A ball-ended link hangs beside a flat aluminium bar, 9.5 mm thick, in the suspension of a small robot. The link's ball is 11.1 mm across and 8 mm wide with a 5 mm bore. The eye round it is 18 mm across and 6 mm wide, and can tilt up to 8° each way. An M5 × 20 screw passes through the ball and this part into a thread in the bar, and clamps them with about 3 kN. The part must keep the tilting eye off the bar. Each robot has two, which makes twenty a year.

At 8° the rim of the eye reaches 4.2 mm from the ball's centre, but the ball itself only 4.0 mm. Without a spacer the eye would strike the bar. A length of 3 mm leaves 2.8 mm free. It also leaves 9 mm of the 20 mm screw for the thread, which the 9.5 mm bar just holds.

The outside is 8 mm, close to the ball's own flat, so the eye's mouth tilts past it. The 5.2 mm bore slides on the screw.

I turn it from brass C360, which cuts cleanly at this size. Inside its 0.2 mm chamfers the end face has about 21 mm², so 3 kN presses with 145 MPa. The bar stock must therefore be half hard.

The model, in FreeCAD:

```python
"""Ball spacer."""

import FreeCAD as App
import Part
from FreeCAD import Vector

BALL_SPACER_D = 8
BALL_SPACER_T = 3

bore = 5.2
outside = BALL_SPACER_D
length = BALL_SPACER_T
edge = 0.2

ring = Part.makeCylinder(outside / 2, length).cut(Part.makeCylinder(bore / 2, length + 2, Vector(0, 0, -1)))
rims = [e for e in ring.Edges if isinstance(e.Curve, Part.Circle)]
ring = ring.makeChamfer(edge, rims)

result = ring
Part.show(result)
```
